Where the lead leaves a watertight servo, it needs a seal that also resists tugging. Heights are in mm from the servo's base.

- Lead: flat, three joined cores of 1.2 mm each, side by side, centred at 4.6.
- Opening: a notch in a 1.05 mm end wall, 5.6 wide at its open lower edge at 2.2, sides leaning in 3°, rounded top at 6.1.
- A cover closes the notch from below. Its rim reaches 3.1 inside the wall, and a gasket crosses the notch between 2.2 and 2.9.
- A circuit board ends 0.95 mm inside the wall's inner face.
- Outside, no more than 3 mm of projection.
- Grease, fuel and water may touch it. The lead is threaded through before soldering.

Nitrile rubber resists grease and fuel and is soft enough to seal by squeeze alone. The shape needs undercuts on both sides of the wall, which rubber moulding releases easily.

A neck fills the notch and is 0.15 mm oversize on each side, so the closing cover wedges it tight. A flange 0.8 mm thick inside the wall stops the lead from pulling it out, and fits ahead of the board. Outside, a tapered boot 2 mm long keeps the lead from bending sharply at the wall.

The passage follows the flat lead: three holes of 1.05 for the 1.2 cores, joined by slits 0.5 high for the webs between them. The rubber is stretched by 0.15 in diameter round each core, which both seals and grips.

The underside is stepped to clear the cover's rim and to let the gasket pass below without a break.

The model, in CadQuery:

```python
"""Lead grommet. Neck in the notch, a flange inside the wall and a boot outside."""

import math
import cadquery as cq

CASE_L = 38.6
CASE_W = 19.8
EDGE_R = 0.6
DRAFT = 0.5
BASE_SEAM_Z = 2.2
WALL = 1.05  # at the seams
LEAD_IN = 0.3
LUG_Z = 25.2
SKIRT = 0.4
GLAND_H = 0.7
RIM_H = 0.9  # of the bottom cover
SCREW_Y = 7.3
LEAD_D = 1.2
LEAD_Z = 4.6
GROMMET_NECK_W = 5.6
GROMMET_NECK_Z = 6.1
GROMMET_LIP = 0.8
GROMMET_BOOT_L = 2.0
GROMMET_HOLE_D = 1.05
GROMMET_WEB = 0.5
GROMMET_GRIP = 0.15  # a side, in its notch
SLOPE = math.tan(math.radians(DRAFT))


def taper_at(z):
    """How far the case's wall has drawn in at height z."""
    return abs(z - LUG_Z) * SLOPE


def outline(z, inset, height):
    """The case's inset section at height z, drawn up by height. It turns its corners about the screws."""
    edge = inset + taper_at(z)
    return (
        cq.Workplane("XY", origin=(0, 0, z))
        .rect(CASE_L - 2 * edge, CASE_W - 2 * edge)
        .extrude(height)
        .edges("|Z")
        .fillet(CASE_W / 2 - SCREW_Y - edge)
    )


def grommet_neck(x, length, grip):
    """The filling of the notch for the lead in the middle case's end wall."""
    half = GROMMET_NECK_W / 2 + grip
    height = GROMMET_NECK_Z + grip - BASE_SEAM_Z
    half_top = half - height / math.tan(math.radians(87))
    return (
        cq.Workplane("YZ", origin=(x, 0, BASE_SEAM_Z))
        .polyline([(-half, 0), (half, 0), (half_top, height), (-half_top, height)])
        .close()
        .extrude(length)
        .edges("|X")
        .edges(">Z")
        .fillet(1)
    )


def lead_way(x, length):
    """The lead's three cores and their webs, drawn small so that the grommet seals and grips them."""
    return (
        cq.Workplane("YZ", origin=(x, 0, LEAD_Z))
        .rect(2 * LEAD_D, GROMMET_WEB)
        .extrude(length, both=True)
        .pushPoints([(-LEAD_D, 0), (0, 0), (LEAD_D, 0)])
        .circle(GROMMET_HOLE_D / 2)
        .extrude(length, both=True)
    )


def boot_section(shrink):
    """The boot's rounded section, shrunk on every side."""
    return (
        cq.Sketch()
        .rect(width - 2 * shrink, 2 * (top - LEAD_Z) - 2 * shrink)
        .vertices()
        .fillet(1)
    )


outer = CASE_L / 2 - taper_at(LEAD_Z) + 0.03
inner = CASE_L / 2 - taper_at(BASE_SEAM_Z) - WALL - 0.04
width, top, over_rim = GROMMET_NECK_W + 2 * GROMMET_LIP, GROMMET_NECK_Z + GROMMET_LIP, BASE_SEAM_Z + RIM_H

neck = grommet_neck(outer, inner - outer, GROMMET_GRIP)
flange = (
    cq.Workplane("YZ", origin=(inner, 0, (over_rim + top) / 2))
    .rect(width, top - over_rim)
    .extrude(-GROMMET_LIP)
    .edges("|X")
    .fillet(EDGE_R)
)
boot = (
    cq.Workplane("YZ", origin=(outer, 0, LEAD_Z))
    .placeSketch(
        boot_section(0),
        boot_section(2 * LEAD_IN).moved(cq.Location(cq.Vector(0, 0, GROMMET_BOOT_L))),
    )
    .loft()
)

result = (
    neck.union(flange)
    .union(boot)
    .cut(outline(BASE_SEAM_Z, SKIRT, GLAND_H))  # the gasket passes under it
    .cut(outline(BASE_SEAM_Z, WALL, RIM_H))
    .cut(lead_way(outer, 2 * GROMMET_BOOT_L))
)
```
